The outer end of the reducer in a robot's wrist is open and must be closed against washing jets and oil loss, on 300 robots a year. The end face is flat, 206 mm across, with a 36 mm hole in the middle and fifteen 17 mm holes on a 130 mm circle, all leading to the oil. An O-ring lies in a groove in that face, between diameters of 162 and 170 mm. Twelve M10 × 60 screws of class 12.9 on a 188 mm circle hold the reducer's 32 mm flange to the hand. They need at least 20 mm of thread in the aluminium beyond. Oil is topped up from this end.

The reducer's own screws clamp the cover, so it needs none of its own, but it lies in a highly loaded joint. Steel suits that better than aluminium or plastic, which would settle under the heads and let the screws go slack.

Thickness has a ceiling: 60 − 32 − 20 leaves 8 mm. I take 6 mm S355, which leaves 22 mm of thread in the hand and is stiff enough to press the O-ring between screws 49 mm apart. The softer S235 won't do under the heads: fully tightened, each screw presses with about 51 kN on a seat of some 90 mm², which is 570 MPa where S235 bears about 490, so it would settle too. S355 bears about 760.

The disc is 206 mm across, flush with the reducer. It is laser-cut, and the twelve 11 mm holes are drilled in a jig. An M8 thread in the middle takes an oil plug; it opens over the reducer's 36 mm hole, so oil runs straight in. The face stays flat, because the groove is in the reducer. Tumbling and paint finish it, with the clamped faces masked, since paint would settle too.

CAD program (FreeCAD, mm):

```python
"""J5 cover."""

import math
import FreeCAD as App
import Part
from FreeCAD import Vector

CLEARANCE = {4: 4.5, 5: 5.5, 6: 6.6, 8: 9, 10: 11, 12: 13.5, 16: 17.5}


def polar(radius, angle):
    return radius * math.cos(math.radians(angle)), radius * math.sin(math.radians(angle))


def circle_of(count, radius, first=0):
    return [polar(radius, first + 360 * k / count) for k in range(count)]


J5_CASE = 206
J5_CASE_CIRCLE = 94
J5_COVER_SHEET = 6  # of S355, for S235 would settle under the screws' heads
J5_CASE_BOLTS = circle_of(12, J5_CASE_CIRCLE, 15)
J5_PLUG = 8

plate = Part.makeCylinder(J5_CASE / 2, J5_COVER_SHEET)
holes = [Part.makeCylinder(CLEARANCE[10] / 2, J5_COVER_SHEET + 2, Vector(x, y, -1)) for x, y in J5_CASE_BOLTS]
holes.append(Part.makeCylinder(J5_PLUG / 2, J5_COVER_SHEET + 2, Vector(0, 0, -1)))

result = plate.cut(holes)
Part.show(result)
```
